Threaded spout under the tank of a spraying drone. Distances run outward from the flat face of the tank's sump.
- Tank: HDPE, 3 mm wall, with a 24 mm hole in a flat 42 mm across. The joint must be permanent and tight.
- A union nut with an M40×2 thread, reaching from 6.3 to 21.5 mm when tight, draws a flange against the spout's end.
- Between them lies a soft ring, 26.4 mm inside and 36.4 mm outside. The spout's end must be 20 mm out.
- A 16 mm strainer passes through into the tank.
- Pressure is about 0.05 bar. The liquid is pesticide.
- The nut is opened often for cleaning.
- 1,000 a year.

A permanent joint to an HDPE tank is best a weld, and that calls for the same plastic. The neck is an HDPE moulding, spun against the sump until both melt.

Its foot is a flange 40.8 mm across, which gives a weld face over 8 mm wide. A short spigot of 23.7 mm centres it in the tank's hole and is as long as the wall is thick. At a full 24 mm it would have no play in that hole, and could bind and melt before the foot touches the sump. The way through is 19 mm, so the 16 mm strainer passes.

The M40×2 thread is cut on a lathe after moulding, which spares a mould with slides that part along the neck. It ends 12.9 mm out, so the nut engages over 6.6 mm, or three turns, plenty at 0.05 bar.

Beyond it the neck steps down to a plain lip, 35.6 mm across at its end. The lip keeps thread and burrs away from the seal and presses on the ring with a rim 2 mm wide.

CAD program (FreeCAD, mm):

```python
"""Outlet neck, drawn upside down: z = 0 is the flat face of the sump, and z runs outward, which is down on the drone.

SUMP_Z and OUTLET_END are heights on the drone; only their difference, the neck's length, counts here.
"""

from math import radians, tan

import FreeCAD as App
import Part
from FreeCAD import Vector

UP = Vector(0, 0, 1)
TANK_WALL = 3
OUTLET_D = 40
SUMP_Z = -402
OUTLET_END = -422
NECK_LAND = 8
SPIGOT_PLAY = 0.15  # all round, so that the spigot spins freely in the tank's hole
NECK_FOOT = 1.5
LIP_STEP = 2.1
LIP_H = 5


def lathe(points):
    """Revolves (r, z) points about an upright axis."""
    outline = Part.makePolygon([Vector(x, 0, z) for x, z in [*points, points[0]]])
    return Part.Face(outline).revolve(Vector(0, 0, 0), UP, 360)


stock = 0
d = OUTLET_D
length = SUMP_Z - OUTLET_END
spigot = TANK_WALL

r, spigot_r, lean = d / 2, d / 2 - NECK_LAND, (spigot - TANK_WALL) * tan(radians(1))
part = lathe([
    (spigot_r - 2.5 - lean, -spigot),
    (spigot_r - SPIGOT_PLAY - lean, -spigot),
    (spigot_r - SPIGOT_PLAY, 0),
    (r + 0.4, 0),
    (r + 0.4, NECK_FOOT),
    (r + stock, NECK_FOOT),
    (r, length - LIP_H - LIP_STEP),
    (r - LIP_STEP, length - LIP_H),
    (r - LIP_STEP - 0.1, length),
    (r - 4.2, length),
    (r - 4.5, 2.5),
    (spigot_r - 2.4, 2.5),
])

result = part
Part.show(result)
```
